Two small switches stop a ballast pump when a syringe's plunger reaches either end of its stroke. Each needs a stand on the equipment deck. Heights run from the deck's top.
- The plunger's axis is at 21.4 mm. The switch's roller must meet it at that height.
- Switch: lies flat, 19.8 x 10.2 mm and 6.4 thick, roller at half thickness, two 2.35 mm holes 9.5 mm apart.
- The line of those holes lies 28.4 mm beside the plunger's axis.
- Free width on the deck: from 19 to 38 mm beside that axis.
- Deck: PVC, 6 mm thick; a battery lies flat against its underside.
- About 1 N on the roller, inside a dry hull.
- Two a year, one for each end.

The stand only has to hold a switch at the right height, so it is a small milled PVC block.

Half the switch's thickness comes off the plunger's height: 21.4 - 3.2 gives a post of 18.2 mm. It is 18 mm long, nearly the switch's own length, and 8 mm wide, so it stays well inside the free width.

The switch is screwed on top by two M2 screws at its own 9.5 mm pitch, with 6.4 mm of thread. Two M3 threads, 7 mm deep, come in from below at the same pitch. They take countersunk screws through the deck, whose heads stay clear of the battery.

Both pairs share the same axes, so the depths matter: the drilled holes take 7.6 and 8.5 mm, and about 2 mm of solid plastic is left between them.

The part in CadQuery (millimetres):

```python
"""Switch post."""

import math
import cadquery as cq


def sin(degrees):
    return math.sin(math.radians(degrees))


def cos(degrees):
    return math.cos(math.radians(degrees))


PITCH = {2: 0.4, 2.5: 0.45, 3: 0.5, 4: 0.7, 6: 1}  # ISO metric coarse
DECK_TOP = 2
HOSE_D = 7
PUMP_Z = 17
PUMP_TILT = 15
TRACK_D = 38
HOSE_R = (TRACK_D - HOSE_D) / 2
HOSE_REACH = 33
SYRINGE_Z = PUMP_Z + HOSE_R * cos(PUMP_TILT) - HOSE_REACH * sin(PUMP_TILT)
SUNK_THREAD = 7
SWITCH_CASE = (19.8, 10.2, 6.4)
SWITCH_PITCH = 9.5
POST = (18, 8, SYRINGE_Z - DECK_TOP - SWITCH_CASE[2] / 2)
POST_THREAD = 6.4


def drilled_depth(d, thread):
    """A blind hole is drilled three pitches past its thread."""
    return thread + 3 * PITCH[d]


post = (
    cq.Workplane("XY")
    .box(*POST, centered=(True, True, False))
    .faces(">Z")
    .workplane()
    .rarray(SWITCH_PITCH, 1, 2, 1)
    .hole(2, POST_THREAD)
    .rarray(SWITCH_PITCH, 1, 2, 1)
    .hole(2 - PITCH[2], drilled_depth(2, POST_THREAD))
    .faces("<Z")
    .workplane()
    .rarray(SWITCH_PITCH, 1, 2, 1)
    .hole(3, SUNK_THREAD)
    .rarray(SWITCH_PITCH, 1, 2, 1)
    .hole(3 - PITCH[3], drilled_depth(3, SUNK_THREAD))
)

result = post
```
